- Moving half of the joint at which a drone's arm folds sideways. Datum: arm's axis; x outward from the plane where the halves meet, z up.
- Pivot: upright 5 mm pin at x 5.5, y −24.5, between fixed ears 26 mm apart, with a 1 mm washer at each. Swing: 120°, clockwise from above; a bumper on the motor's mount ends it.
- Fixed flange: y −30 to 27, z ±20. Its pocket is 12.2 mm deep, y 17 to 24.8, z −7 to 17.
- A sprung latch pin crosses the pocket along y, at x −5.5, z 5. Its 8° cone (half angle) shrinks from 5.96 mm at y 16.3 to 4.8 at y 20.5; a 3 mm stem follows. Pressed, it moves 3.6 mm toward −y.
- The arm must latch itself, without play.
- Carbon tube, 30 x 27 mm, starts at x 12.5 and is bonded in with epoxy. A 10 mm cable bundle slides through.
- Thrust: 80 N up at x 342. Mist. 1,800 a year.

The joint carries 80 N x 342 mm = 27 N m. If the latch takes half, over the 15 mm from pin to the flange's top edge, it pulls 910 N. But the pivot pin has 0.04 mm of play, so the latch may take it all: 1,820 N. Anodised 6061, milled from bar, suits that and the mist, except perhaps at the keyhole's flanks.

A tongue, 20 mm high and 5.5 thick, enters the pocket. Its ramp pushes the pin aside as the halves close. The keyhole's flanks have the pin's taper, so the pin wedges and pulls the halves shut; a 3.4 mm slot lets the stem out when it is pressed. The flanks bear on only about 5 mm², some 180 MPa, so wear there must be tested. If the latch takes it all, they bear some 360 MPa, and 6061-T6 yields at about 275. So before it flies, the latched arm must be pulled upward with 80 N at the rotor; if the flanks dent, they need more area. A weight hung there won't do: the halves then bear at the bottom edge, 25 mm from the pin, and the latch pulls only 1,090 N.

The face is cut back 0.2 mm except beside the tongue, so the halves meet where the latch pulls. The knuckle is 23.8 mm high and leaves 0.2 mm between the washers.

A slit 35 mm sleeve with an M3 pinch screw grips 33.5 mm of tube. Anodising and epoxy part the aluminium from the carbon, which would corrode it in the wet. But the stainless M2.5 screw that keeps the tube from turning touches both, so its thread and head must be set in epoxy to keep the mist out. The 26 mm cable way has a mouth rounded at 3 mm, over which the bundle slides.

The part in build123d (millimetres):

```python
"""Outer hinge. Flange with the knuckle and the tongue. The tongue's ramp pushes the latch pin aside, which then wedges against the keyhole's flanks and draws the hinge shut."""

import math
from build123d import *

ROTOR_RADIUS = 700
ARM_ANGLES = (0, 60, 120, 180, 240, 300)
PITCH = {2.5: 0.45, 3: 0.5, 4: 0.7, 5: 0.8}
CORE = {2.5: 2.05, 3: 2.5, 4: 3.3, 5: 4.2}
CLEAR = {3: 3.4, 4: 4.5}
LEAD_IN = 0.5
SOCKET_PLAY = 0.06
PLATE_GAP = 40
ARM_TUBE, ARM_BORE, ARM_SLEEVE, TUBE_GAP = 30, 27, 35, 0.5
BAND_RISE, BAND_LENGTH = 0.5, 8
LUG_REACH, LUG_HEIGHT, LUG_FILLET, LUG_END = 8, 10, 5.2, 3
PINCH_OFFSET, SPOT_FACE = 4, 6
SLIT, SLIT_SAW, SLIT_OVER = 1, 40, 2
CLOCK_SCREW = 2.5  # its hole in the tube is drilled and tapped through the sleeve, once the arm is bonded and clamped level in its jig
ROOT_BACK, ROOT_SHOULDER, ROOT_FACE, ROOT_MOUTH, ROOT_CLOCK = 143, 166, 188, 211, 199
ROOT_WIDTH, ROOT_POST, ROOT_FILLET, ROOT_WAY = 46, (7, 13.5), 5.1, 28
ROOT_SCREWS = [(x, y) for x in (148, 166, 184) for y in (-19.5, 19.5)]
ROOT_THREAD, ROOT_SAW = 7, 193
ROOT_SIDE_WEB, ROOT_WEB = 172, 185  # webs close the bay beside the ring and over and under it
HINGE_RADIUS, HINGE_MOUTH, HINGE_SHOULDER, HINGE_CLOCK = 358, 46, 12, 26
HINGE_HEIGHT, HINGE_LATCH_SIDE, HINGE_CORNER, HINGE_BEVEL = 40, 27, 2, 9
INNER_FLANGE, OUTER_FLANGE = 13, 11
PIVOT, PIVOT_D, EAR_RADIUS, EAR_GAP = (5.5, -24.5), 5, 5.5, 26
KNUCKLE_RADIUS = 5.2
KNUCKLE_HEIGHT = 23.8
EAR_CLEARANCE = 0.5
FOLD = 120
KNUCKLE_FLAT = FOLD + 2  # it stays clear while the bumper takes the hand's force
PIN_PLAY = 0.04
FACE_RELIEF = 0.2  # the halves meet only round the latch
CABLE_SLOT = (20, 14)
CABLE_Z = -6
HINGE_WAY = 26
WAY_ROUND = 3
LATCH_X = -5.5
LATCH_Z = 5
LATCH_D = 6
LATCH_TAPER = 8
LATCH_GRIP = 3
LATCH_RESERVE = 1.2
KEEPER_Y, KEEPER_SEAT, KEEPER_THREAD = 9, 18.8, 15
SPRING_FLOOR, SPRING_POCKET, LATCH_REAMED = -13, 5.8, -4
TONGUE_Y, TONGUE_LENGTH, TONGUE_HEIGHT, TONGUE_RAMP = (17.5, 23), 11.8, 20, (3.9, 2.2)
TONGUE_BEVEL = (5.5, 1.6)  # behind the ramp, so that the tip swings clear of the pocket's wall
KEYHOLE_D, KEYHOLE_X, KEYHOLE = 6.2, -4.2, 3.4
POCKET_Y, POCKET_DEPTH, POCKET_HEIGHT, POCKET_CORNER = (17, 24.8), 12.2, 24, 2.8
BUMPER = (10, 4)
LANDING_TOP = -6.5
MOUNT_WIDTH = 50
MOUNT_SHOULDER = -40
MOUNT_CLOCK = -60


def polar(radius, angle):
    return radius * math.cos(math.radians(angle)), radius * math.sin(math.radians(angle))


def turned(point, angle):
    x, y = polar(1, angle)
    return point[0] * x - point[1] * y, point[0] * y + point[1] * x


UP, DOWN = (0, 0, 1), (0, 0, -1)
ON_BASE = (Align.CENTER, Align.CENTER, Align.MIN)


def rod(at, way, d, length, mode=Mode.ADD):
    with Locations(Plane(at, z_dir=way)):
        Cylinder(d / 2, length, align=ON_BASE, mode=mode)


def bore(at, way, d, depth, lead_in=0):
    rod(at, way, d, depth, Mode.SUBTRACT)
    if lead_in:
        with Locations(Plane(at, z_dir=way)):
            Cone(d / 2 + lead_in, d / 2, lead_in, align=ON_BASE, mode=Mode.SUBTRACT)


def tapped(at, way, d, depth):
    """A blind thread, with its core hole two pitches deeper."""
    bore(at, way, d, depth)
    bore(at, way, CORE[d], depth + 2 * PITCH[d])


def block(x, y, z, mode=Mode.ADD):
    with Locations((sum(x) / 2, sum(y) / 2, sum(z) / 2)):
        Box(abs(x[1] - x[0]), abs(y[1] - y[0]), abs(z[1] - z[0]), mode=mode)


def both(size):
    return -size / 2, size / 2


def spun(profile):
    """Revolves a list of (diameter, z) about Z."""
    with BuildSketch(Plane.XZ) as section:
        Polygon(*[(d / 2, z) for d, z in profile], align=None)
    revolve(section.sketch, axis=Axis.Z)


class Sleeve:
    """A slit sleeve along X that grips a tube: a band at its mouth carries the lug of an M3 pinch screw."""

    def __init__(self, root, mouth, tube, outside, side, band=BAND_LENGTH, roll=0, saw_x=None):
        self.root, self.mouth, self.outside, self.side, self.band = root, mouth, outside, side, band
        self.frame = Rot(roll, 0, 0)
        self.way = math.copysign(1, mouth - root)
        self.socket = tube + SOCKET_PLAY
        self.pinch = (mouth - self.way * band / 2, side * (outside / 2 + PINCH_OFFSET))
        self.saw_y = side * (tube / 2 - SLIT_OVER + SLIT_SAW / 2)
        self.saw_x = saw_x or (root + self.way * (SLIT_SAW / 2 + 0.5) if band < abs(mouth - root) else root)

    def add(self):
        rod((self.root, 0, 0), (self.way, 0, 0), self.outside, abs(self.mouth - self.root))
        reach = self.outside / 2 + LUG_REACH
        with BuildPart() as band:
            with BuildSketch(Plane.YZ.offset(self.mouth)) as ring:
                Circle(self.outside / 2 + BAND_RISE)
                with Locations((self.side * reach / 2, 0)):
                    Rectangle(reach, LUG_HEIGHT)
                fillet([v for v in ring.vertices() if abs(abs(v.Y) - LUG_HEIGHT / 2) < 0.01 and abs(v.X) < reach - 1], LUG_FILLET)
            extrude(amount=-self.way * self.band)
            fillet([e for e in band.edges().filter_by(Axis.Z) if abs(e.center().Y) > reach - 0.01], LUG_END)
        add(self.frame * band.part)

    def cut(self, shoulder):
        bore((self.mouth, 0, 0), (-self.way, 0, 0), self.socket, abs(self.mouth - shoulder), LEAD_IN)
        with BuildSketch() as kerf:
            SlotCenterPoint((self.saw_x + self.way * SLIT_SAW / 2, self.saw_y), (self.saw_x, self.saw_y), SLIT_SAW)
        extrude(self.frame * kerf.sketch, amount=SLIT / 2, both=True, mode=Mode.SUBTRACT)
        with Locations(self.frame):
            bore((*self.pinch, LUG_HEIGHT / 2), UP, SPOT_FACE, LUG_HEIGHT / 2)
            bore((*self.pinch, 0), UP, CLEAR[3], LUG_HEIGHT)
            bore((*self.pinch, 0), DOWN, 3, LUG_HEIGHT)

    def place(self, x, y, z):
        return tuple((self.frame * Pos(x, y, z)).position)

    def clock(self, x):
        """The thread of the screw that enters the tube and keeps it from turning; its tip is flush with the tube's bore."""
        bore((x, 0, 0), UP, CLOCK_SCREW, self.outside)

    @property
    def screw(self):
        return self.frame * Pos(*self.pinch, LUG_HEIGHT / 2)


ROOT_SLEEVE = Sleeve(ROOT_FACE, ROOT_MOUTH, ARM_TUBE, ARM_SLEEVE, 1, saw_x=ROOT_SAW)
INNER_SLEEVE = Sleeve(-INNER_FLANGE, -HINGE_MOUTH, ARM_TUBE, ARM_SLEEVE, -1)
OUTER_SLEEVE = Sleeve(OUTER_FLANGE, HINGE_MOUTH, ARM_TUBE, ARM_SLEEVE, -1)


def tube(outside, inside, length, cross_holes=(), hole=CLOCK_SCREW, through=False):
    with BuildPart() as piece:
        with BuildSketch(Plane.YZ):
            Circle(outside / 2)
            if inside:
                Circle(inside / 2, mode=Mode.SUBTRACT)
        extrude(amount=length)
        for x in cross_holes:
            bore((x, 0, outside), DOWN, hole, 2 * outside if through else outside)
    return piece.part


INNER_START, OUTER_START = ROOT_SHOULDER + TUBE_GAP, HINGE_RADIUS + HINGE_SHOULDER + TUBE_GAP
INNER_LENGTH = HINGE_RADIUS - HINGE_SHOULDER - TUBE_GAP - INNER_START
INNER_HOLES = (ROOT_CLOCK - INNER_START, HINGE_RADIUS - HINGE_CLOCK - INNER_START)
OUTER_LENGTH = ROTOR_RADIUS + MOUNT_SHOULDER - TUBE_GAP - OUTER_START
OUTER_HOLES = (HINGE_RADIUS + HINGE_CLOCK - OUTER_START, ROTOR_RADIUS + MOUNT_CLOCK - OUTER_START)


def make_inner_tube():
    return tube(ARM_TUBE, ARM_BORE, INNER_LENGTH, INNER_HOLES)


def make_outer_tube():
    return tube(ARM_TUBE, ARM_BORE, OUTER_LENGTH, OUTER_HOLES)


def make_root_clamp():
    with BuildPart() as clamp:
        with BuildSketch(Plane.YZ.offset(ROOT_BACK)) as section:
            Circle(ARM_SLEEVE / 2)
            with GridLocations(ROOT_WIDTH - ROOT_POST[0], PLATE_GAP - ROOT_POST[1], 2, 2):
                Rectangle(*ROOT_POST)
            fillet([v for v in section.vertices() if abs(Vector(v).length - ARM_SLEEVE / 2) < 0.01 and abs(v.Y) > 1], ROOT_FILLET)
        extrude(amount=ROOT_FACE - ROOT_BACK)
        block((ROOT_SIDE_WEB, ROOT_FACE), both(ROOT_WIDTH), both(PLATE_GAP - 2 * ROOT_POST[1]))
        block((ROOT_WEB, ROOT_FACE), both(ROOT_WIDTH), both(PLATE_GAP))
        ROOT_SLEEVE.add()
        ROOT_SLEEVE.cut(ROOT_SHOULDER)
        ROOT_SLEEVE.clock(ROOT_CLOCK)
        bore((ROOT_BACK, 0, 0), (1, 0, 0), ROOT_WAY, ROOT_FACE - ROOT_BACK, LEAD_IN)
        for point in ROOT_SCREWS:
            tapped((*point, PLATE_GAP / 2), DOWN, 3, ROOT_THREAD)
            tapped((*point, -PLATE_GAP / 2), UP, 3, ROOT_THREAD)
    return clamp.part


def landing():
    """The inner hinge's corner that is cut away, so that the bumper of the folded arm behind lands flat."""
    pivot, normal = Vector(turned((HINGE_RADIUS + PIVOT[0], PIVOT[1]), ARM_ANGLES[1])), Vector(polar(1, 90 + ARM_ANGLES[1] - FOLD))
    face = pivot.dot(normal) - PIVOT[1] - MOUNT_WIDTH / 2 - BUMPER[1]
    depth = Vector(HINGE_RADIUS, HINGE_LATCH_SIDE).dot(normal) - face
    return [(0, HINGE_LATCH_SIDE - depth / normal.Y), (0, HINGE_LATCH_SIDE), (-depth / normal.X, HINGE_LATCH_SIDE)]


def make_inner_hinge():
    """Flange with two ears, the latch pin's bore and the pocket for the outer half's tongue."""
    edge = PIVOT[1] - EAR_RADIUS
    with BuildPart() as half:
        block((-INNER_FLANGE, 0), (edge, HINGE_LATCH_SIDE), both(HINGE_HEIGHT))
        fillet(half.edges().filter_by(Axis.X).group_by(Axis.Y)[-1], HINGE_CORNER)
        chamfer(half.edges().filter_by(Axis.Z).group_by(Axis.Y)[0].sort_by(Axis.X)[0], HINGE_BEVEL)
        with BuildSketch(Plane.XY.offset(EAR_GAP / 2), Plane.XY.offset(-HINGE_HEIGHT / 2)):
            with Locations(PIVOT):
                Circle(EAR_RADIUS)
                Rectangle(PIVOT[0], 2 * EAR_RADIUS, align=(Align.MAX, Align.CENTER))
        extrude(amount=(HINGE_HEIGHT - EAR_GAP) / 2)
        INNER_SLEEVE.add()
        INNER_SLEEVE.cut(-HINGE_SHOULDER)
        INNER_SLEEVE.clock(-HINGE_CLOCK)
        bore((*PIVOT, HINGE_HEIGHT / 2), DOWN, PIVOT_D, HINGE_HEIGHT, LEAD_IN)
        with BuildSketch(Plane.YZ):
            with Locations((0, CABLE_Z)):
                SlotOverall(*CABLE_SLOT)
        extrude(amount=-HINGE_SHOULDER, mode=Mode.SUBTRACT)
        with BuildSketch(Plane.YZ):
            with Locations((sum(POCKET_Y) / 2, LATCH_Z)):
                RectangleRounded(POCKET_Y[1] - POCKET_Y[0], POCKET_HEIGHT, POCKET_CORNER)
        extrude(amount=-POCKET_DEPTH, mode=Mode.SUBTRACT)
        with BuildSketch(Plane.XY.offset(LANDING_TOP)):
            Polygon(*landing(), align=None)
        extrude(amount=-HINGE_HEIGHT, mode=Mode.SUBTRACT)
        mouth, inward = (LATCH_X, HINGE_LATCH_SIDE, LATCH_Z), (0, -1, 0)
        bore(mouth, inward, LATCH_D, HINGE_LATCH_SIDE - LATCH_REAMED, 0.3)
        bore(mouth, inward, SPRING_POCKET, HINGE_LATCH_SIDE - SPRING_FLOOR)
        bore((LATCH_X, KEEPER_Y, KEEPER_SEAT), UP, SPOT_FACE, HINGE_HEIGHT)
        bore((LATCH_X, KEEPER_Y, KEEPER_THREAD), UP, CLEAR[3], HINGE_HEIGHT)
        bore((LATCH_X, KEEPER_Y, LATCH_Z), UP, 3, HINGE_HEIGHT)
    return half.part


LATCH_LAND = LATCH_D - PIN_PLAY
TAPER_Y = (TONGUE_Y[0] - LATCH_RESERVE, TONGUE_Y[0] + LATCH_GRIP)
RAMP = [(TONGUE_RAMP[0] - TONGUE_LENGTH, TONGUE_Y[0]), (-TONGUE_LENGTH, TONGUE_Y[0] + TONGUE_RAMP[1])]
RAMP_BACK = [(TONGUE_BEVEL[0] - TONGUE_LENGTH, TONGUE_Y[1]), (-TONGUE_LENGTH, TONGUE_Y[1] - TONGUE_BEVEL[1])]


def taper_at(y):
    """The diameter of the latch pin's taper, and of the keyhole's flanks that it bears on."""
    return LATCH_LAND - 2 * (y - TAPER_Y[0]) * math.tan(math.radians(LATCH_TAPER))


def make_outer_hinge():
    """Flange with the knuckle and the tongue. The tongue's ramp pushes the latch pin aside, which then wedges against the keyhole's flanks and draws the hinge shut."""
    relief, heel = PIVOT[1] + EAR_RADIUS + EAR_CLEARANCE, FACE_RELIEF - PIVOT[0]
    flat = [turned((-PIVOT[0], -run), KNUCKLE_FLAT) for run in (1, PIVOT[0] * math.tan(math.radians(90 - KNUCKLE_FLAT / 2)))]
    with BuildPart() as half:
        block((0, OUTER_FLANGE), (relief, HINGE_LATCH_SIDE), both(HINGE_HEIGHT))
        fillet(half.edges().filter_by(Axis.X).group_by(Axis.Y)[-1], HINGE_CORNER)
        block((0, FACE_RELIEF), (relief, TONGUE_Y[0]), both(HINGE_HEIGHT), Mode.SUBTRACT)
        with BuildSketch():
            with Locations(PIVOT):
                Circle(KNUCKLE_RADIUS)
                Polygon((heel, EAR_RADIUS + 1), (heel, 1), (-KNUCKLE_RADIUS + 0.1, -0.8), polar(KNUCKLE_RADIUS - 0.05, -70), *flat, (PIVOT[0], EAR_RADIUS + 1), align=None)
        extrude(amount=KNUCKLE_HEIGHT / 2, both=True)
        with BuildSketch(Plane.XY.offset(LATCH_Z)):
            Polygon((0, TONGUE_Y[0]), (0, TONGUE_Y[1]), *RAMP_BACK, *RAMP[::-1], align=None)
        extrude(amount=TONGUE_HEIGHT / 2, both=True)
        bore((KEYHOLE_X, TONGUE_Y[0], LATCH_Z), (0, 1, 0), KEYHOLE_D, TONGUE_Y[1] - TONGUE_Y[0])
        with Locations(Plane((LATCH_X, TONGUE_Y[0], LATCH_Z), x_dir=(1, 0, 0), z_dir=(0, 1, 0))):
            Cone(*(taper_at(y) / 2 for y in TONGUE_Y), TONGUE_Y[1] - TONGUE_Y[0], align=ON_BASE, mode=Mode.SUBTRACT)
        block((-TONGUE_LENGTH, LATCH_X), TONGUE_Y, [LATCH_Z + z for z in both(KEYHOLE)], Mode.SUBTRACT)
        OUTER_SLEEVE.add()
        OUTER_SLEEVE.cut(HINGE_SHOULDER)
        OUTER_SLEEVE.clock(HINGE_CLOCK)
        bore((0, 0, 0), (1, 0, 0), HINGE_WAY, HINGE_MOUTH)
        fillet([e for e in half.edges(Select.LAST).filter_by(GeomType.CIRCLE) if abs(e.center().X - FACE_RELIEF) < 0.01], WAY_ROUND)
        bore((*PIVOT, KNUCKLE_HEIGHT / 2), DOWN, PIVOT_D, KNUCKLE_HEIGHT, 0.3)
    return half.part


def ring(outside, inside, z):
    with BuildPart() as piece:
        spun([(inside, z[0]), (outside, z[0]), (outside, z[1]), (inside, z[1])])
    return piece.part


root_clamp, inner_tube, outer_tube, inner_hinge, outer_hinge = make_root_clamp(), make_inner_tube(), make_outer_tube(), make_inner_hinge(), make_outer_hinge()

relief, heel = PIVOT[1] + EAR_RADIUS + EAR_CLEARANCE, FACE_RELIEF - PIVOT[0]
flat = [turned((-PIVOT[0], -run), KNUCKLE_FLAT) for run in (1, PIVOT[0] * math.tan(math.radians(90 - KNUCKLE_FLAT / 2)))]
with BuildPart() as half:
    block((0, OUTER_FLANGE), (relief, HINGE_LATCH_SIDE), both(HINGE_HEIGHT))
    fillet(half.edges().filter_by(Axis.X).group_by(Axis.Y)[-1], HINGE_CORNER)
    block((0, FACE_RELIEF), (relief, TONGUE_Y[0]), both(HINGE_HEIGHT), Mode.SUBTRACT)
    with BuildSketch():
        with Locations(PIVOT):
            Circle(KNUCKLE_RADIUS)
            Polygon((heel, EAR_RADIUS + 1), (heel, 1), (-KNUCKLE_RADIUS + 0.1, -0.8), polar(KNUCKLE_RADIUS - 0.05, -70), *flat, (PIVOT[0], EAR_RADIUS + 1), align=None)
    extrude(amount=KNUCKLE_HEIGHT / 2, both=True)
    with BuildSketch(Plane.XY.offset(LATCH_Z)):
        Polygon((0, TONGUE_Y[0]), (0, TONGUE_Y[1]), *RAMP_BACK, *RAMP[::-1], align=None)
    extrude(amount=TONGUE_HEIGHT / 2, both=True)
    bore((KEYHOLE_X, TONGUE_Y[0], LATCH_Z), (0, 1, 0), KEYHOLE_D, TONGUE_Y[1] - TONGUE_Y[0])
    with Locations(Plane((LATCH_X, TONGUE_Y[0], LATCH_Z), x_dir=(1, 0, 0), z_dir=(0, 1, 0))):
        Cone(*(taper_at(y) / 2 for y in TONGUE_Y), TONGUE_Y[1] - TONGUE_Y[0], align=ON_BASE, mode=Mode.SUBTRACT)
    block((-TONGUE_LENGTH, LATCH_X), TONGUE_Y, [LATCH_Z + z for z in both(KEYHOLE)], Mode.SUBTRACT)
    OUTER_SLEEVE.add()
    OUTER_SLEEVE.cut(HINGE_SHOULDER)
    OUTER_SLEEVE.clock(HINGE_CLOCK)
    bore((0, 0, 0), (1, 0, 0), HINGE_WAY, HINGE_MOUTH)
    fillet([e for e in half.edges(Select.LAST).filter_by(GeomType.CIRCLE) if abs(e.center().X - FACE_RELIEF) < 0.01], WAY_ROUND)
    bore((*PIVOT, KNUCKLE_HEIGHT / 2), DOWN, PIVOT_D, KNUCKLE_HEIGHT, 0.3)

result = half.part
```
